When a breaker's contacts part, the arc stands on the fixed contact and burns it. This part gives the arc's foot a path away from there, in under the steel plates that split it. Faults reach 35 kA.

Sizes are from the contact's centre and the top of the copper strap that carries it; "outward" is away from the moving arm's pivot.
- Contact: 8 x 8 mm, 1.5 mm high. The moving contact must still meet it first.
- Strap: 18 mm wide, ending 7 mm outward. The part is fixed to it.
- Fibre sheet: level with the strap, from 7.2 to 14.7 mm outward.
- Fibre side walls: 15.6 mm apart.
- Lowest splitter plate: underside at 4 mm, reaching 14.2 mm outward. A vent baffle closes the chamber at 14.7 mm.

The splitter plates are of 1.2 mm steel strip. One is needed per pole, three per breaker: 600,000 a year.

The arc's foot needs an unbroken metal track from the contact to the back of the splitter plates. A flat steel blank gives that. Steel melts some 400 °C above copper, and the blank comes from the same 1.2 mm strip as the plates, nickel plated.

At 1.2 mm it lies 0.3 mm below the contact's face, so the contacts still meet first. It leaves 2.8 mm to the lowest plate.

The blank is a U, open toward the arm's pivot. Its 8.4 mm slot fits round the contact with 0.2 mm on three sides, a short step for the arc. Two legs 3.2 mm wide run back beside the contact. They add brazed area on the strap, which ends only 7 mm outward.

Beyond the contact the full 14.8 mm width continues to 13.5 mm outward. It rests on the fibre sheet there and ends 0.7 mm short of the plates' rear edge. The width leaves 0.4 mm to each side wall. The outer corners are rounded to 2 mm.

The model, in build123d:

```python
"""Arc runner. Leads the arc's root from the fixed tip in under the plates.
y points outward from the tip's middle; z = 0 is at mid-thickness, 0.6 above the top of the strap"""

from build123d import *

PLATE_T = 1.2


def mirrored(half):
    """The corners of a symmetric outline from those of its right half."""
    return half + [(-x, y, r) for x, y, r in reversed(half)]


RUNNER = mirrored([(4.2, 4.2, 0.6), (4.2, -3, 0.6), (7.4, -3, 0.6), (7.4, 13.5, 2)])  # from the fixed tip's middle
CUT = Mode.SUBTRACT


def plate(corners, t, holes=(), plane=Plane.YZ, mode=Mode.ADD):
    """An outline with rounded corners and (centre, diameter) holes, t thick about the plane."""
    with BuildSketch(plane.offset(-t / 2)) as sketch:
        Polygon(*[corner[:2] for corner in corners], align=None)
        for x, y, r in corners:
            if r:
                fillet(sketch.vertices().sort_by_distance((x, y, 0))[0], r)
        for centre, d in holes:
            with Locations(centre):
                Circle(d / 2, mode=CUT)
    extrude(sketch.sketch, t, dir=plane.z_dir, mode=mode)


corners = RUNNER
t = PLATE_T
holes = ()
plane = Plane.XY

with BuildPart() as piece:
    plate(corners, t, holes, plane)

result = piece.part
```
